Design the side beam of a pipetting arm. Eight channels slide front to rear along it on four miniature rails, and it ties the arm's nose plate to its back plate. Datum: the vertical plane of the channels' rods, and the plates' top edge.
- Plates: inner faces 452 mm apart, with countersunk M3 holes 29.5 and 44.5 mm from the rod plane, 4.5 and 185.5 mm down.
- Rails: 9 mm wide, 450 mm long, screwed with M3 through holes at 20 mm pitch, one of them at mid-length. They seat 39 mm from the rod plane, centred 55, 85, 115 and 145 mm down, and must be parallel.
- Channels fill the space up to the rails from 40 to 160 mm down. Above and below that, rod fittings reach 12 mm from the rod plane.
- The next arm can come to 51 mm from the rod plane.
- Each channel can push 44 N up or down at its rod.
- 300 a year, used indoors at 15 to 32 °C.

Four parallel rails and two end plates meet on this beam, so it is a 190 mm high channel of 6063-T6. It is extruded, sawn, milled square at both ends to 452 mm and then machined where the rails sit. The plates bear on only 24 mm of width, so an end 0.1 mm out of square would swing the nose by 0.1 x 452 / 24 = 1.9 mm.

The web is 11 mm thick because the rail screws need depth. Each seat takes 1 mm, and the M3 threads are 6 mm deep in holes drilled 7.5 mm. That leaves 2.5 mm, so the outer face stays unbroken. It lies 49 mm from the rod plane, 2 mm clear of the next arm.

The seats are grooves 9.1 mm wide for the 9 mm rails. They hold each rail in line to 0.1 mm while its seven screws are tightened.

Two channels share each rail. If both their tips are blocked, they try to roll it with 2 x 44 N x 39 mm = 3,430 N mm. Over half the rail's width that is 3,430 / 4.5 = 760 N of pull, even if a single screw took it all. An M3 screw of stainless A2-70 yields only at 5.03 mm² x 450 MPa = 2,260 N, so it holds.

The flanges are 24 x 9 mm. They stiffen the beam sideways, hold the M3 end threads, and lie above and below the space that the channels sweep.

The model, in build123d:

```python
"""Tip arm beam. x is measured from the rod plane and y from mid-length; the plates' top edge is at z = 620."""

from build123d import *

RIGHT = Vector(1, 0, 0)
BACK = Vector(0, 1, 0)
LEFT = -RIGHT
SIDES = (-1, 1)
CUT = Mode.SUBTRACT
PITCH = {2: 0.4, 2.5: 0.45, 3: 0.5, 4: 0.7, 5: 0.8, 6: 1, 8: 1, 10: 1, 12: 1}  # M8 to M12 are fine threads
PLAY = 0.1
MINI_W = 9
ARM_FRONT = 30
ARM_REAR = 482
ARM_TOP = 620
ARM_SPAN = ARM_REAR - ARM_FRONT
ARM_FLANGE_W = 24
ARM_FLANGE_T = 9
TIPS_RIGHT = 49
TIPS_LOW = 430
TIPS_WEB = 11
BLOCK_Z = 520
LANES = (-45, -15, 15, 45)
Y_RAIL_X = TIPS_RIGHT - TIPS_WEB + 1
Y_RAIL_SCREWS = [(-220, -160, y, 0, y + 160, 160, 220) for y in (-80, -60, -120, -80)]
Y_SCREW_X = -41.5
Y_SCREWS = [(Y_SCREW_X, BLOCK_Z + z) for z in LANES]


def aim(point, normal, x_dir=None):
    return Plane(origin=point, x_dir=x_dir, z_dir=normal).location


def on_y(y, points, lift=0):
    return [(x, y, z + lift) for x, z in points]


def block(xs, ys, zs, mode=Mode.ADD):
    with Locations((min(xs), min(ys), min(zs))):
        Box(*[abs(b - a) for a, b in (xs, ys, zs)], align=Align.MIN, mode=mode)


def prism(plane, outline, amount, radius=0, mode=Mode.ADD):
    with BuildSketch(plane) as sketch:
        Polygon(*outline, align=None)
        if radius:
            fillet(sketch.vertices(), radius)
    extrude(sketch.sketch, amount, dir=plane.z_dir, mode=mode)


def drill(d, depth, normal, points):
    with Locations(*[aim(p, normal) for p in points]):
        Cylinder(d / 2, depth, align=(Align.CENTER, Align.CENTER, Align.MAX), mode=CUT)


def tap(m, depth, normal, points):
    """A blind thread, with its core hole three pitches deeper."""
    drill(m, depth, normal, points)
    drill(m - PITCH[m], depth + 3 * PITCH[m], normal, points)


def beam_screws(outer, low, side=1):
    edge = ARM_FLANGE_T / 2
    return [(side * x, z) for x in (outer - edge, outer - ARM_FLANGE_W + edge) for z in (low + edge, ARM_TOP - edge)]


def arm_beam(outer, low, web):
    """A channel extrusion that is screwed between nose and back plate and keeps the arm square"""
    x, w, z0, z1 = outer - ARM_FLANGE_W, outer - web, low + ARM_FLANGE_T, ARM_TOP - ARM_FLANGE_T
    with BuildPart() as p:
        prism(Plane.XZ.offset(-ARM_SPAN / 2), [(x, low), (outer, low), (outer, ARM_TOP), (x, ARM_TOP), (x, z1), (w, z1), (w, z0), (x, z0)], ARM_SPAN)
        for s in SIDES:
            tap(3, 8, BACK * s, on_y(s * ARM_SPAN / 2, beam_screws(outer, low)))
    return p.part


with BuildPart() as p:
    add(arm_beam(TIPS_RIGHT, TIPS_LOW, TIPS_WEB))
    for (_, z), holes in zip(Y_SCREWS, Y_RAIL_SCREWS):  # seats for the four rails
        block((0, Y_RAIL_X), (-ARM_SPAN, ARM_SPAN), [z + s * (MINI_W + PLAY) / 2 for s in SIDES], CUT)
        tap(3, 6, LEFT, [(Y_RAIL_X, y, z) for y in holes])

result = p.part
```
